A linear actuator opens each lid of a weatherproof case. This part takes its push into the lid's metal structure. 200 a year.

Positions are from the lid's pivot with the lid shut, x inward and z up, in mm:
- Actuator pin: 6 mm diameter, at (60, -60). The rod end has a slot 6.4 wide, open for 12 round the pin.
- Hinge block: M6 threads at (53, 54) and (81, 54).
- End of the lid's stiffening strip: M6 threads at (204, 67) and (234, 67). Block and strip end in the same plane. The middle of the rod end's slot lies 3 beyond it, on the side away from the block.
- The lid's inner skin is at z = 55 between x = 113 and 162. It rises to 80 on both sides.
- The tub's rim and seal reach in to x = 34, just below the pivot. The part must swing past them through 118°.

The actuator pushes with up to 750 N. When the lid is fully open, that force acts almost square to the line from pin to block. The area gets damp.

All four threads start in one plane and the middle of the pin's slot lies 3 mm beyond it, so a flat plate does the job: 6 mm stainless steel, laser-cut. It fits the 6.4 mm slot. The eye rocks directly on its pin in the damp, which is why I prefer stainless to aluminium here. The bore is drilled and reamed after cutting.

The lower limb stays at least 47 mm from the pivot, so it swings clear of the rim at 34 mm. It widens from 16 mm at the eye to 34 mm where the large inner round begins. There, with the lid open, 750 N on a 71 mm lever gives about 53 N m. The section modulus is 6 × 34² / 6 = 1,156 mm³, so the stress is 46 MPa.

Beyond the block the plate dips to z = 52 to pass under the lid's low skin, then rises to the strip. That way the strip shares the lifting of the lid.

CAD program (build123d, mm):

```python
"""Lid lever. From the actuator's eye up to the hinge block, and on under the lid's hollows to the end of its strip.
The origin is the lid's pivot: x runs inward, y is height (z in the brief), and the plate's thickness runs along z."""

import math
from build123d import *

def sin(degrees):
    return math.sin(math.radians(degrees))


def cos(degrees):
    return math.cos(math.radians(degrees))


def tan(degrees):
    return math.tan(math.radians(degrees))


CLEAR = {3: 3.4, 4: 4.5, 5: 5.5, 6: 6.6, 10: 11}
WALL = 5
PIVOT_X = 460
RIB_HALF = 436
LID_H = 85
LEAF_BOLT_Z = 54
WALL_S = PIVOT_X - RIB_HALF  # from a pivot to the wall that its leaves lie on
LEVER_BLOCK_BOLTS = (24, 52)
STRIP_S = 195
STRIP_W = 48
STRIP_H = 26
STRIP_PORTS = (9, 39)
STRIP_TOP = LID_H - WALL
LEVER_R, LEVER_ANGLE, LEVER_T, LEVER_EYE_R = 85, -45, 6, 8
LEVER_PIN = (LEVER_R * cos(LEVER_ANGLE), LEVER_R * sin(LEVER_ANGLE))
ACTUATOR_PIN = 6
CUT = Mode.SUBTRACT


def outline(points, plane=Plane.XY):
    """A face through points (x, y), or (x, y, radius) where the corner is round."""
    spots, corners, edges = [Vector(*p[:2]) for p in points], [], []
    for k, (spot, point) in enumerate(zip(spots, points)):
        back, on = (spots[k - 1] - spot).normalized(), (spots[(k + 1) % len(spots)] - spot).normalized()
        radius, half = sum(point[2:]), back.get_angle(on) / 2
        reach = radius / tan(half)
        corners.append((spot + back * reach, spot + (back + on).normalized() * (radius / sin(half) - radius), spot + on * reach) if radius else (spot,))
    for before, corner in zip(corners[-1:] + corners, corners):
        edges += [Edge.make_line(before[-1], corner[0])] if (corner[0] - before[-1]).length > 1e-6 else []
        edges += [Edge.make_three_point_arc(*corner)] if len(corner) > 1 else []
    face = Face(Wire(edges))
    return plane * (face if face.normal_at().Z > 0 else -face)


LEVER_BOLTS = [(WALL_S + WALL + x, LEAF_BOLT_Z) for x in LEVER_BLOCK_BOLTS] + [(STRIP_S + x, STRIP_TOP - STRIP_H / 2) for x in STRIP_PORTS]

(px, pz), top = LEVER_PIN, STRIP_TOP - 3
with BuildPart() as lever:
    with BuildSketch():
        add(outline([(px - LEVER_EYE_R, pz), (px + LEVER_EYE_R, pz), (84, 30, 22), (150, 30, 30), (STRIP_S + STRIP_W + 2, 50, 6), (STRIP_S + STRIP_W + 2, top, 6),
                     (STRIP_S - 3, top, 6), (162, 52, 12), (106, 52, 12), (90, 64, 8), (43, 64, 8)]))
        with Locations(LEVER_PIN):
            Circle(LEVER_EYE_R)
            Circle(ACTUATOR_PIN / 2, mode=CUT)
        with Locations(*LEVER_BOLTS):
            Circle(CLEAR[6] / 2, mode=CUT)
    extrude(amount=LEVER_T)

result = lever.part
```
